Design the cross member that joins the tops of two frame posts on a pallet stacker and holds back the head of its lifting mast. The posts' inner faces are 610 mm either side of the vehicle's centre; the posts are 80 mm deep and end 1,646 mm above the floor, where a flat cap closes the frame. A pad 500 mm wide and 70 mm high, with its upper edge level with the posts' tops, joins the member's rear face. Four mast bolts pull on the pad at ±95 and ±190 mm from the centre, 1,610 mm up. Together they pull rearward with up to 12 kN when the vehicle stops hard with a raised load. The yearly need is 60.

The pull is horizontal, so the member needs its depth from front to back. An 80 x 60 mm hollow section with a 4 mm wall, laid with its 80 mm side level, is as deep as the posts. Front and rear faces come flush, and the cap and the pad lie flat on it.

Taken as simply supported over 1,220 mm, it bends with 6 kN x 610 mm less 3 kN x (95 + 190) mm = 2.8 kN·m. With a modulus of about 22,000 mm³ that is 128 MPa, well inside S355's 355 MPa. The welded ends and the cap only help.

The piece is sawn square to 1,220 mm and welded between the posts. It has no holes: the bolts thread into the pad, so the closed tube needs no nuts inside.

The part in CadQuery (millimetres):

```python
"""Top beam. x runs across the vehicle, y to the rear, z up; the origin is the beam's middle, 1,616 mm above the floor."""

import cadquery as cq

SHEET = 4
HALF = 750  # half the vehicle's width, to the posts' outer faces
POST_W = 140
POST_D = 80
POST_R = 8
POST_IN = HALF - POST_W
BEAM_H = 60


def box_bar(w, h, r):
    return cq.Workplane("YZ").rect(w, h).extrude(POST_IN, both=True).edges("|X").fillet(r)


beam = box_bar(POST_D, BEAM_H, POST_R).cut(
    box_bar(POST_D - 2 * SHEET, BEAM_H - 2 * SHEET, POST_R - SHEET)
)

result = beam
```
